A loader's track is tightened with a grease gun, through a window in the outer wall of the track beam. We need the cover for that window.

- The window is 124 long and 64 high, with corners of radius 12, in a flat 10 mm wall.
- The wall has two M8 threads on the window's long centre line, 152 apart.
- A raised band on the wall starts 95 behind the window's centre.
- The cover keeps mud and stones out; it needn't hold water or pressure.
- It sits inside the loop of a steel track and gets knocked by stones.
- A fitter takes it off underground with gloves on and one screwdriver.
- 120 a year.

Since the cover only has to stop mud and stones, a flat plate without a seal will do. I laser-cut it from 4 mm S235 and paint it; if a stone bends it, it can be hammered flat.

At 180 × 108 it overlaps the window by 28 mm at the ends and 22 mm above and below. The ends need the larger overlap because the screws sit there: each hole has 14 mm to the cover's edge and 14 mm to the window. The rear end stops 5 mm before the band.

Two holes of 9 mm take the M8 screws with some play, so the cover goes back on without fiddling. The corners have a radius of 14, which is kinder to gloves.

The part in build123d (millimetres):

```python
"""Beam hatch."""

from build123d import *

SIDES = (-1, 1)
CLEAR = {4: 4.5, 5: 5.5, 6: 6.6, 8: 9, 10: 11, 12: 13.5, 16: 17.5}
HATCH_SIZE = (180, 108)
HATCH_SCREWS = 152


def holes(points, d):
    """Round holes in the open sketch."""
    with Locations(*[tuple(p) for p in points]):
        Circle(d / 2, mode=Mode.SUBTRACT)


with BuildPart() as hatch:
    with BuildSketch():
        RectangleRounded(*HATCH_SIZE, 14)
        holes([(s * HATCH_SCREWS / 2, 0) for s in SIDES], CLEAR[8])
    extrude(amount=4)

result = hatch.part
```
